- Closes the entry hatch of a three-seat submersible against 30 bar of sea outside.
- Datum: the centre of the sealing face, z up. It lands on a flat steel ring, 533 mm bore and 620 mm outside.
- Seal available: a soft O-ring, 566 × 8 mm.
- A 24.94 mm spindle turns in the middle, with a 20 × 3 mm O-ring in its groove. Its collar rests at z = 76.
- The hinge arm sits at z = 32 on two M8 screws, 283 mm behind the axis and 56 mm apart.
- A relief valve with an M16 stem and a 26 mm shoulder screws in from below, 130 mm to the side of the axis.
- Opened by hand, with a balanced hinge.
- Three a year.

A flat lid would have to be about 42 mm thick to stay at 150 MPa over this bore. A dish works in compression instead. It rises 44 mm over a 252 mm radius, so its curve is about 722 mm, and a 20 mm wall carries 3.02 × 722 / 40 = 55 MPa. The dish also pushes its rim outward, with 3.02 × 722 / 2 = 1090 N/mm at the 252 mm radius. That pulls the rim with 275 kN, less 30 kN for the sea on its edge. Over the rim's section of 1716 mm² this is about 143 MPa on average, so the rim, and not the wall, sets the lid's strength.

That shape, with a hollow underside and a thick boss for the spindle, is natural for a cored steel casting. A small flat at the hinge takes the gate. Only the sealing face gets stock, 5 mm, which is milled down to the last 0.33 mm before grinding. The 0.33 mm alone would be too little: a steel casting of this size can be out by 2 mm or more, and the face would not clean up.

The groove is 11 mm wide and 6.4 mm deep, which squeezes the cord by a fifth. The spindle's bore is reamed to 25 mm and opens at 20 degrees over its top 4 mm to 27.9 mm, wider than the small O-ring, so that it slides in uncut. The hinge's tapped holes are blind and end about 3.8 mm above the seal groove. Their depth must be held.

The relief valve's seat is a flat spot face, 29 mm across at z = 46.7. A drill's cone would touch only the edge of the shoulder, and leave a bonded seal no flat to bear on, with 30 bar behind the thread. At the shoulder's edge nearest the lid's axis the spot face cuts only about 0.3 mm deep, so where the casting is out, it must go deeper until the whole shoulder bears. Another 2 mm still leaves about 15 mm of thread.

The part in build123d (millimetres):

```python
"""Lid. It is drawn at its height in the boat, with the sealing face at z = 1071.4. The flat at the hinge is where it is gated. The edges of the lead-in are stoned round, and the spindle's O-ring goes in greased."""

import math
from collections import namedtuple
from build123d import *

PORT = 1
STARBOARD = -1
SIDES = (PORT, STARBOARD)
Z = Vector(0, 0, 1)
CASTING_STOCK = 5  # on the sealing face; it is milled down to the last 0.33 before grinding
TRUNK_Z = (790, 1040)
COAMING_R = 310
COAMING_T = 31.4
LID_Z, LID_RIM, LID_RISE, LID_WALL, LID_SEAL, LID_CORD, LID_GLAND = TRUNK_Z[1] + COAMING_T, 32, 76, 20, 287, 8, (11, 6.4)
SPINDLE = 25
SPINDLE_LEAD_IN = (4, 20)  # length and degrees, for the spindle's O-ring after ISO 3601-2
VENT_AT = (0, 130)
Bore = namedtuple("Bore", "at along d depth kind sink", defaults=("plain", 0))  # kind: plain, faced (flat-bottomed), tapped or reamed
PITCH = {3: 0.5, 4: 0.7, 5: 0.8, 6: 1, 8: 1.25, 10: 1.5, 12: 1.75, 16: 2, 18: 1, 30: 2}  # M18 and M30 are fine threads
POINT = 0.6


def noted(builder, **notes):
    """The finished piece, with the sketches and lists that the workshop needs to make it."""
    piece = builder.part
    piece.notes = notes
    return piece


def facing(at, along):
    """The place whose z axis points along the given way."""
    return Plane(origin=at, z_dir=along).location


def outline(points, plane=Plane.XY):
    """A face through points (u, v); a third number rounds that corner."""
    face = Face(Wire.make_polygon([p[:2] for p in points]))
    for u, v, radius in [p for p in points if len(p) > 2]:
        face = face.fillet_2d(radius, [min(face.vertices(), key=lambda corner: math.dist((corner.X, corner.Y), (u, v)))])
    return plane * (face if face.normal_at().Z > 0 else -face)


def chamfered(points):
    """The points (r, z) of a profile; a third number breaks that corner."""
    result = []
    for before, point, after in zip(points[-1:] + points, points, points[1:] + points[:1]):
        result += [bezier([point, other], point[2] / math.dist(point[:2], other[:2])) for other in (before, after)] if len(point) > 2 else [point]
    return result


def spun(profile, arc=360):
    """The solid of a profile (r, z) turned about z."""
    return Solid.revolve(outline(chamfered(profile), Plane.XZ), arc, Axis.Z)


def ruled(rows):
    """The solid through closed rows of points."""
    return Solid.make_loft([Wire.make_polygon(row) for row in rows], ruled=True)


def drill(bores):
    """Takes the bores out of the piece that is being built. A thread is drawn at its major diameter, and its core hole runs three pitches on."""
    tools = []
    for bore in bores:
        r, depth, lead = bore.d / 2, bore.depth, 1 if bore.sink else 2
        wall = [(bore.sink / 2 + lead, -lead), (r, bore.sink / 2 - r)] if bore.sink else [(r, -lead)]
        if bore.kind == "tapped":
            wall += [(r, depth), (r - PITCH[bore.d] / 2, depth)]
            r, depth = r - PITCH[bore.d] / 2, depth + 3 * PITCH[bore.d]
        tools.append(facing(bore.at, bore.along) * spun([(0, -lead), *wall, (r, depth), (0, depth + POINT * r * (bore.kind != "faced"))]))
    if tools:
        add(tools, mode=Mode.SUBTRACT)


def bezier(points, t):
    while len(points) > 1:
        points = [(a[0] + (b[0] - a[0]) * t, a[1] + (b[1] - a[1]) * t) for a, b in zip(points, points[1:])]
    return points[0]


def steps(first, last, count):
    return [first + (last - first) * k / count for k in range(count + 1)]


def tapped(points, along, size, depth):
    return [Bore(Vector(at), along, size, depth, "tapped") for at in points]


def shaped(*solids, waste=(), bores=(), **notes):
    """A cast, printed or bought piece: its solids joined, the waste taken out, and its holes drilled."""
    with BuildPart() as part:
        add(list(solids))
        if waste:
            add(list(waste), mode=Mode.SUBTRACT)
        blank = part.part
        drill(bores)
    return noted(part, blank=blank, bores=list(bores), **notes)


def band(inside, outside, z, width):
    """A plain ring between two diameters."""
    return spun([(inside / 2, z), (outside / 2, z), (outside / 2, z + width), (inside / 2, z + width)])


def arm_points():
    return [Vector(27 - COAMING_R, side * 28, LID_Z + LID_RIM) for side in SIDES]


def lid_gland():
    """The O-ring's groove, which squeezes it by a fifth: inner and outer radius, and depth."""
    inner = LID_SEAL - LID_CORD / 2
    return inner, inner + LID_GLAND[0], LID_GLAND[1]


def lid_profile(stock):
    """The cored hollow with the face, and the outside. The hollow's wall runs straight on through the stock."""
    top, rim, crown = LID_Z + LID_RISE, LID_Z + LID_RIM, COAMING_R - 58
    dome = [(r, top - (top - rim) * (r / crown) ** 2) for r in steps(crown, 60, 6)]
    under = [(r, z - LID_WALL) for r, z in dome[::-1]]
    hollow = [(0, top - 50), (38, top - 50), (44, under[0][1]), *under, (crown + 10 + stock * 10 / (LID_RIM - LID_WALL), LID_Z - stock), (COAMING_R, LID_Z - stock)]
    return hollow, [(COAMING_R - 0.6, rim), *dome, (40, top), (0, top)]


def cabin_vent_point():
    """On the lid's underside."""
    return Vector(*VENT_AT, LID_Z + LID_RISE - LID_WALL - (LID_RISE - LID_RIM) * ((math.hypot(*VENT_AT) - 14) / (COAMING_R - 58)) ** 2)


def spindle_lead_in():
    """(r, z) of the cone at the bore's mouth, from the bore up. The mouth is wider than the O-ring, and the spindle's collar covers it."""
    (length, angle), top = SPINDLE_LEAD_IN, LID_Z + LID_RISE
    return [(SPINDLE / 2, top - length), (SPINDLE / 2 + length * math.tan(math.radians(angle)), top)]


bores = [Bore(Z * (LID_Z + LID_RISE), -Z, SPINDLE, 52, "reamed")] + tapped(arm_points(), -Z, 8, 16)
# The relief valve's spot face goes deeper where the casting is out, until the whole shoulder bears
bores += [Bore(cabin_vent_point() - Z * 10, Z, 29, 10, "faced"), Bore(cabin_vent_point(), Z, 16, LID_WALL + 6, "tapped")]
(hollow, outside), (inner, outer, depth) = lid_profile(CASTING_STOCK), lid_gland()
gate, cast_gate = [ruled([[(lean - COAMING_R, way * (22 - lean), z) for way in SIDES] + [(8 - COAMING_R, way * (22 - lean), z) for way in SIDES[::-1]]
                          for z, lean in ((LID_Z - stock, 0), (LID_Z + LID_RIM, 0.6))]) for stock in (0, CASTING_STOCK)]
foot, rim = spindle_lead_in()
waste = [band(2 * inner, 2 * outer, LID_Z, depth), spun([(0, foot[1]), foot, rim, (0, rim[1])])]

result = shaped(spun(sum(lid_profile(0), [])), gate, waste=waste, bores=bores, casting=spun(hollow + outside) + cast_gate, hollow=hollow,
              groove=lid_gland(), lead_in=spindle_lead_in(), faces=[(-Z, LID_Z)])
```
